On a surgical robot, the camera swings on a curved arc. This bracket hangs the arc from an upright tube that turns about the yaw axis.

Datum: yaw axis x = y = 0; heights above the point where the camera enters the patient.
- Tube: 42 mm diameter, lower end at height 219, four M4 threads on a 31 mm circle at 45°.
- Arc: flat face at y 86. It has M5 clearance holes at x -82 and -66, heights 181 and 197, and 4 mm dowels, a round one at (x -86, height 189) and a diamond one at (x -62, height 205), standing out up to 6 mm.
- When raised, the camera carriage sweeps everything in front of x -46 between y 62 and 70.
- Load: about 5 kg, 0.3 m off the axis; 15 N·m of yaw torque.
- The arc's position sets the entry point, so it must return exactly after removal.
- Two a year.

The carriage blocks the straight way from tube to arc, so the arm runs diagonally back and meets the arc behind that sweep. At y 62 its front edge is near x -48, just outside the sweep.

Hub and arm are milled from one 6061 plate, 50 mm high, in three set-ups, the last for the holes in the arc's face. The weight gives about 15 N·m, and the tall section takes it with little twist. The boss is 54 mm across, and a 3 mm recess in its top centres the tube. Four M4 screws come from below, with counterbored heads. Under the boss, and under the arm as far as y 50, the metal is cut 14 mm higher, which leaves 36 mm of height there. This cut goes on to x -70, so that it runs out through the arm's back, which is at x -66 where y is 50. If it stopped at x -60, inside the arm, it would leave a sharp upright inner corner that no end mill can make.

The arc's face has M5 threads and reamed 4 mm holes, 7 mm deep, for the dowels. The screws only clamp; the dowels bring the arc back to the same place. The face carries three rows of threads and four dowel holes, of which this arc uses two rows and two holes. Fillets of 9 mm join arm and boss.

The model, in CadQuery:

```python
"""Scope hub."""

import math
import cadquery as cq

DROP_D = 42
DROP_PCD = 31
ARM_HUB_Z0 = 172
ARM_HUB_Z1 = 222
ARC_BOLT_XS, ARC_BOLT_ZS, ARC_DOWEL_XS, ARC_DOWEL_ZS = (-82, -66), (181, 197, 213), (-86, -62), (189, 205)
ARC_Y = 86
PITCH = {5: 0.8}
CLEAR = {4: 4.5}
SINK = {4: 8.2}


def arm_hub(d):
    """A round hub with an arm that reaches back and aside to the arc; z = 0 is its middle."""
    h = (ARM_HUB_Z1 - ARM_HUB_Z0) / 2
    base = cq.Workplane("XY", origin=(0, 0, -h))
    arm = (
        base.polyline([
            (8, 8), (-58, ARC_Y - 14), (-58, ARC_Y), (-90, ARC_Y),
            (-90, ARC_Y - 16), (-78, ARC_Y - 24), (-8, -8),
        ])
        .close()
        .extrude(2 * h)
    )
    for x, y, r in [(-58, ARC_Y - 14, 8), (-90, ARC_Y - 16, 4), (-78, ARC_Y - 24, 8)]:
        arm = arm.edges(cq.selectors.NearestToPointSelector((x, y, 0))).fillet(r)

    hub = (
        base.circle(d / 2).extrude(2 * h)
        .union(arm)
        .edges("|Z")
        .filter(lambda e: abs(math.hypot(e.Center().x, e.Center().y) - d / 2) < 0.01 and e.Center().x < 0)
        .fillet(9)
    )

    bolts = [(z - ARM_HUB_Z0 - h, x) for x in ARC_BOLT_XS for z in ARC_BOLT_ZS]
    dowels = [(z - ARM_HUB_Z0 - h, x) for x in ARC_DOWEL_XS for z in ARC_DOWEL_ZS]
    return (
        hub.copyWorkplane(cq.Workplane("ZX", origin=(0, ARC_Y, 0)))
        # Blind tapped holes; the tap drill goes two pitches deeper.
        .pushPoints(bolts).hole(5, 10)
        .pushPoints(bolts).hole(5 - PITCH[5], 10 + 2 * PITCH[5])
        .pushPoints(dowels).hole(4, 7)
    )


h = (ARM_HUB_Z1 - ARM_HUB_Z0) / 2

# runs out through the arm's back
relief = cq.Workplane("XY").box(100, 80, 14, centered=False).translate((-70, -30, -h))

# A bore with a lead-in chamfer.
seat_r, lead = (DROP_D + 0.05) / 2, 0.5
seat = (
    cq.Workplane("XZ")
    .polyline([(0, h), (seat_r + lead, h), (seat_r, h - lead), (seat_r, h - 3), (0, h - 3)])
    .close()
    .revolve(360, (0, 0, 0), (0, 1, 0))
)

hub = (
    arm_hub(54)
    .cut(relief)
    .cut(seat)
    # Counterbored clearance holes.
    .copyWorkplane(cq.Workplane("YX", origin=(0, 0, -h)))
    .polarArray(DROP_PCD / 2, 45, 360, 4)
    .cboreHole(CLEAR[4], SINK[4], 21, 2 * h)
)

result = hub
```
